Two side pieces stand on the ends of a yoke and carry the tilt shaft of a robot's screen head. One also holds the motor, the other the end stops; a single part for both is wanted.

From the tilt axis and the yoke's end face:
- End face: 28 mm wide, 28 to 38 mm below the axis, with an M5 thread in its middle and 4 mm dowel pins 9.5 mm to each side of it.
- Shaft bearing: 6804, 32 mm outside, 7 wide, to slide in from the yoke's side.
- Pinion bearing: 688, 16 x 5, 26 mm beside the axis. The motor stands on two M4 studs, 20 mm to that side and 22 mm above and below.
- A 4 mm pin on the shaft, reaching to 25 mm radius, swings 43° about straight down and must be stopped against 4.6 N m.
- Cover: inner radius 41.5 mm, 9.5 mm outward of the end face.
- Sideways load 40 N at the axis.

300 a year.

Gear mesh and shaft alignment hang on how these holes lie to one another. I mill the cheek from 9 mm aluminium plate and finish both bearing seats and the dowel holes in one set-up.

The main seat is 8 mm deep, with a 1 mm lip behind it, so the 7 mm bearing has room for end play. The pinion's bearing is pressed into a 5 mm deep seat. The outline wraps the seats with 5 mm of wall and stays inside the cover.

At the foot the plate is only 6 mm thick. An M5 button head, 2.75 mm high, then ends 8.75 mm from the yoke and clears the cover. Across the screw and dowel holes, 40 N x 33 mm gives about 15 MPa.

Holes for two pressed 4 mm stop pins lie at 22 mm radius, 32° to each side of straight down. A stop takes 4.6 / 0.022 = 209 N. Each cheek has all the holes, and uses those for its side.

CAD program (OpenSCAD, mm):

```openscad
// Tilt cheek. Its inner face lies at z = 0, the seat of the pinion's bearing at +x, its foot at -y. Two dowels locate it, and the bearing slides into it.

$fn = 96;
eps = 0.01;

TILT_RANGE = [-11, 32];
MODULE = 1;
GEAR_TEETH = 35;
PINION_TEETH = 17;
PINION_BEARING = [8, 16, 5];
PINION_SEAT = 15.99;
PINION_RELIEF = 13;
BEARING_D = 32;
SHOULDER_D = 28.5;
TILT_HANGER = [20, 22];
HANGER_EAR = 5;
YOKE_W = 28;
YOKE_Z = [-38, -28];
CHEEK_T = 9;
CHEEK_SEAT = 8;
CHEEK_FOOT_T = 6;
CHEEK_DOWELS = 19;
DOWEL_D = 4.01;
DOWEL_PRESS = 3.98;
DOWEL_SLIP = 4.02;
TILT_STOP_R = 22;
MESH = MODULE * (GEAR_TEETH + PINION_TEETH) / 2;
SIDES = [-1, 1];
CLEAR_M5 = 5.5;

function circle_points(d, angles) = [for (a = angles) d / 2 * [cos(a), sin(a)]];

function pair(x, y) = [for (side = SIDES) [side * x, y]];

TILT_HANGERS = [for (side = SIDES) [TILT_HANGER[0], side * TILT_HANGER[1]]];

// A bore down from z = 0, with a 45 degree chamfer at its mouth.
module bore(d, depth, chamfer) {
    translate([0, 0, -depth])
        cylinder(d = d, h = depth + eps);
    translate([0, 0, -chamfer])
        cylinder(r1 = d / 2, r2 = d / 2 + chamfer + eps, h = chamfer + eps);
}

// Through holes at those places.
module holes(d, places, reach = 20) {
    for (p = places)
        translate(p)
            cylinder(d = d, h = reach, center = true);
}

// How far from the middle of a lug's travel a pin at that radius meets it.
function stop_angle(travel, r) = travel / 2 + asin(DOWEL_D / r);

// The pinion's bearing is pressed in to a shoulder; behind that, a through relief clears its inner ring.
module pinion_seat(place) {
    translate(place)
        bore(PINION_SEAT, PINION_BEARING[2], 0.3);
    holes(PINION_RELIEF, [place]);
}

YOKE_T = YOKE_Z[1] - YOKE_Z[0];
CHEEK_FOOT_Y = YOKE_Z[0] + YOKE_T / 2;
CHEEK_STEP_Y = YOKE_Z[1] + 1;
TILT_STOPS = circle_points(2 * TILT_STOP_R,
    [for (side = SIDES) -90 + side * stop_angle(TILT_RANGE[1] - TILT_RANGE[0], TILT_STOP_R)]);

module outline() {
    hull() {
        circle(r = BEARING_D / 2 + 5);
        translate([MESH, 0])
            circle(r = PINION_BEARING[1] / 2 + 5);
        for (p = TILT_HANGERS)
            translate(p)
                circle(r = HANGER_EAR);
        translate([0, CHEEK_FOOT_Y])
            square([YOKE_W, YOKE_T], center = true);
    }
}

module cheek() {
    difference() {
        translate([0, 0, -CHEEK_T])
            linear_extrude(height = CHEEK_T)
                outline();
        bore(BEARING_D, CHEEK_SEAT, 0.4);
        // room for the screw's head
        translate([-1.5 * YOKE_W, CHEEK_STEP_Y - 2 * YOKE_T, -CHEEK_FOOT_T - CHEEK_T])
            cube([3 * YOKE_W, 2 * YOKE_T, CHEEK_T]);
        holes(SHOULDER_D, [[0, 0]]);
        pinion_seat([MESH, 0]);
        holes(4, TILT_HANGERS);
        holes(CLEAR_M5, [[0, CHEEK_FOOT_Y]]);
        holes(DOWEL_SLIP, pair(CHEEK_DOWELS / 2, CHEEK_FOOT_Y));
        holes(DOWEL_PRESS, TILT_STOPS);
    }
}

cheek();
```
